- Fastest shaft of a sparking toy, up to 2,200 rpm, with 0.65 N mm of torque.
- Positions run along the shaft from the toy's middle plane, left positive.
- Two steel plates carry it: inner faces at −6.5 and +6.5, 0.5 mm thick, holes 1.58 mm.
- Pinion: 3.5 mm long, bore 1.75 mm, from −6.3 to −2.8. It must not slip.
- Grinding wheel: 6 mm across, 3 mm wide, bore 2.4 mm, centred at 0.
- Speed governor: a rubber rotor, 4.6 mm wide with a 1 mm bore, from +8.2 to +12.8. It goes on last, when the shaft is already between the plates.
- End play: about 0.2 mm each way.
- Abrasive dust, a drop of oil.
- 100,000 a year.

Three pieces go on this shaft, so the steps follow from the order in which they do. Wheel and pinion both come from the right. The wheel slides over everything up to a 3.2 mm collar at +1.5 and is cemented on a 2.3 mm seat. The pinion follows on a 1.8 mm seat, a press fit of 0.05 mm, and stops at the shoulder where the shaft thickens to 2.3 mm.

The journals are 1.5 mm thick, because a thin pivot loses less torque to friction. On the left, the shoulder at +6.3 takes the end thrust; on the right, the pinion's face does. That leaves 0.2 mm of play at each plate.

Outside the left plate the shaft steps down to a 1.2 mm stub, which stretches the rotor's 1 mm bore and grips it.

The loads are tiny, so soft steel wire is enough. Heading forms the steps and the collar without turning them from 3.2 mm bar. Pointed ends help it into the plates.

The part in CadQuery (millimetres):

```python
"""Spark shaft. Wheel, pinion and governor rotor each have a seat and a shoulder of their own, and each passes clear over the seats before it."""

import cadquery as cq

GEAR_T = 0.5
PINION_FACE = 2.2
PINION_HUB_D = 3
PINION_HEAD = (0.6, 0.5)  # of the riveted hub: how much wider, how high
PIVOT_D, SEAT_D, FAST_SHAFT_D = 1.5, 1.8, 2.3  # journals, pinion's seat, wheel's seat
PIVOT_END = 8.2
COLLAR_D, COLLAR_T = 3.2, 1
SHAFT_GRIP = 0.05
LEAD_IN = 0.15
POINT = 0.6
CASE_HALF = 6.5  # inside
END_PLAY = 0.2
WHEEL_WIDE = 3
ROTOR_WIDE = 4.6
STUB_D = 1.2
INSIDE = CASE_HALF - END_PLAY
PINION_BORE = SEAT_D - SHAFT_GRIP


def hub_length(hub_d, bore):
    """Of a pinion's hub as made. Here it stays so; the same pinion on the shaft before this one is riveted over a gear, and that sets the length."""
    wider, high = PINION_HEAD
    return round(GEAR_T + high * ((hub_d + wider) ** 2 - bore**2) / (hub_d**2 - bore**2), 1)


def stepped(start, steps):
    """The profile of a shaft with pointed ends, from its steps as (diameter, to z). The first step rises to the pinion's seat by a cone, and the others are shoulders."""
    profile, (first, _), (last, end) = [], steps[0], steps[-1]
    for (d, z), (following, _) in zip(steps, steps[1:]):
        profile += [(d / 2, z), (following / 2, z if profile else z + 2 * LEAD_IN)]
    return [(0, start), ((first - POINT) / 2, start), (first / 2, start + POINT), *profile, (last / 2, end - POINT), ((last - POINT) / 2, end), (0, end)]


def spark_shaft_steps():
    seat, collar = PINION_FACE + hub_length(PINION_HUB_D, PINION_BORE) - INSIDE, WHEEL_WIDE / 2
    return [(PIVOT_D, -INSIDE), (SEAT_D, seat), (FAST_SHAFT_D, collar), (COLLAR_D, collar + COLLAR_T), (FAST_SHAFT_D, INSIDE), (PIVOT_D, PIVOT_END), (STUB_D, PIVOT_END + ROTOR_WIDE)]


profile = stepped(-PIVOT_END, spark_shaft_steps())

result = cq.Workplane("XZ").polyline(profile).close().revolve(360, (0, 0), (0, 1))
```
